This is the end panel of the fixed cover over a robot track's guides, on which fitters also walk.

- Datum: the track's end and the cover's middle line. The panel lies between an end plate, whose inner face is at 20 mm, and the next panel at 1,680.5 mm.
- It rests on supports reaching 180 mm each side of the middle, with M5 threads at ±150 mm, in rows at 136, 560, 930, 1,300 and 1,668 mm.
- Carriage arms pass 8 mm below the supports' top and rise 322 mm from the middle. The carriage passes 15 mm above the supports' top.
- An end stop 102 mm wide rises through the panel as far as 83 mm. It stands 18 mm to one side of the middle, left or right depending on the track end. Its buffer, 60 mm in diameter and fitted after the panel, reaches on to 135 mm and lies 8 mm above the supports' top.
- Load: 1.5 kN on one foot, also at the edge. Oily shoes.
- Yearly: 120.

The arms below and the carriage above leave a thin slot, so the panel is flat 5 mm S235 sheet without folded edges. It is 620 wide, which stays 12 clear of the arms.

Its edge overhangs the supports by 130. A person there is estimated to bend it 4.4 mm, still to be tested, and 8 are free. Stiffness goes with the cube of thickness, so 4 mm sheet would sag 8.6 and touch.

A punching machine cuts the outline and embosses the tread: lozenges 32 × 8, 1 high, slanting left and right in turn. They keep clear of the screws, whose ten heads are countersunk so that nobody trips.

The notch is 150 wide, centred on the stop, and reaches to 112. That leaves 24 on each side of the stop and 29 behind it; at the notch's inner corners a ball of 31 passes, but none of 35, which is what ISO 14122-2 asks of a walkway.

A notch on the middle line would let one panel fit both ends. But the stop stands 18 to one side, so even a notch that only just clears it leaves 36 on the other, and one 206 wide leaves 34 and 70, where a heel can drop in. So there is a left and a right panel, 60 of each a year. The program draws the left one, whose notch lies left of the middle as seen from the track's end; with NOTCH_Y at -18 it draws the right one.

The part in CadQuery (millimetres):

```python
"""End cover."""

import math
import cadquery as cq

SIDES = (-1, 1)
CLEAR = {5: 5.5, 6: 6.6, 8: 9, 10: 11, 12: 13.5, 16: 17.5}
LENGTH = 10000
SECTION = LENGTH // 2  # two bolted sections
TIE_Y = (196, 500, 870, 1240, *range(1608, 4600, 415), 4904)  # one under each cover support
COVER_W = 620
COVER_T = 5
COVER_PITCH = 1660
COVER_GAP = 1
COVER_START = 24
SEAM_Y = (SECTION - 2 * COVER_PITCH, SECTION - COVER_PITCH)
NOTCH_W, NOTCH_END, NOTCH_R, NOTCH_MOUTH_R, COVER_CORNER = 150, 112, 12, 20, 20
NOTCH_Y = 18  # the stop's middle, for the left panel; -18 for the right one
TREAD_PITCH, TREAD_ACROSS, TREAD_L, TREAD_W, TREAD_H = 60, 10, 32, 8, 1
COVER_SINK = 11.2  # ISO 10642 M5
COVER_SCREW_X = 150
SUPPORT_ROWS = (60, 84)
END_COVER_ROWS = (TIE_Y[0] - SUPPORT_ROWS[0], *(y + SUPPORT_ROWS[0] for y in TIE_Y[1:5]))
END_COVER_SPAN = (COVER_START, SEAM_Y[0] - COVER_GAP / 2)


def cover_screws(rows):
    return [(x, s * COVER_SCREW_X) for x in rows for s in SIDES]


def treads(span, rows, notched):
    """Place and slant of each raised lozenge: rows that lean left and right in turn, clear of screws and notch."""
    step, found = TREAD_PITCH / 2, []
    count = int((span[1] - span[0] - 1.5 * TREAD_L) // step)
    for k in range(count + 1):
        across = TREAD_ACROSS - k % 2
        for n in range(across):
            x, y = sum(span) / 2 + (k - count / 2) * step, (n - (across - 1) / 2) * TREAD_PITCH
            in_notch = notched and x < NOTCH_END + step and abs(y - NOTCH_Y) < NOTCH_W / 2 + step
            if not in_notch and all(math.dist((x, y), screw) > step for screw in cover_screws(rows)):
                found.append((x, y, 45 if k % 2 else -45))
    return found


span = END_COVER_SPAN
rows = END_COVER_ROWS
notched = True

lozenge = cq.Workplane("XY").rect(TREAD_L, TREAD_W).extrude(TREAD_H, taper=45).val()

cover = (
    cq.Workplane("XY")
    .box(span[1] - span[0], COVER_W, COVER_T, centered=(False, True, False))
    .translate((span[0], 0, 0))
)
if notched:
    notch = (
        cq.Workplane("XY")
        .center(0, NOTCH_Y)
        .rect(2 * NOTCH_END, NOTCH_W)
        .extrude(COVER_T)
        .edges("|Z")
        .fillet(NOTCH_R)
    )
    mouth = cq.selectors.BoxSelector((span[0] - 1, -NOTCH_W, -1), (span[0] + 1, NOTCH_W, COVER_T + 1))
    cover = (
        cover.edges("|Z and <X")
        .chamfer(COVER_CORNER)
        .cut(notch)
        .edges("|Z")
        .edges(mouth)
        .fillet(NOTCH_MOUTH_R)
    )
cover = (
    cover.faces(">Z")
    .workplane(origin=(0, 0, 0))
    .pushPoints(cover_screws(rows))
    .cskHole(CLEAR[5], COVER_SINK, 90)
)

pattern = cq.Compound.makeCompound(
    [lozenge.moved(cq.Location((x, y, 0), (0, 0, 1), slant)) for x, y, slant in treads(span, rows, notched)]
)
cover = cover.union(pattern.moved(cq.Location((0, 0, COVER_T))), clean=False).cut(pattern, clean=False)

result = cover
```
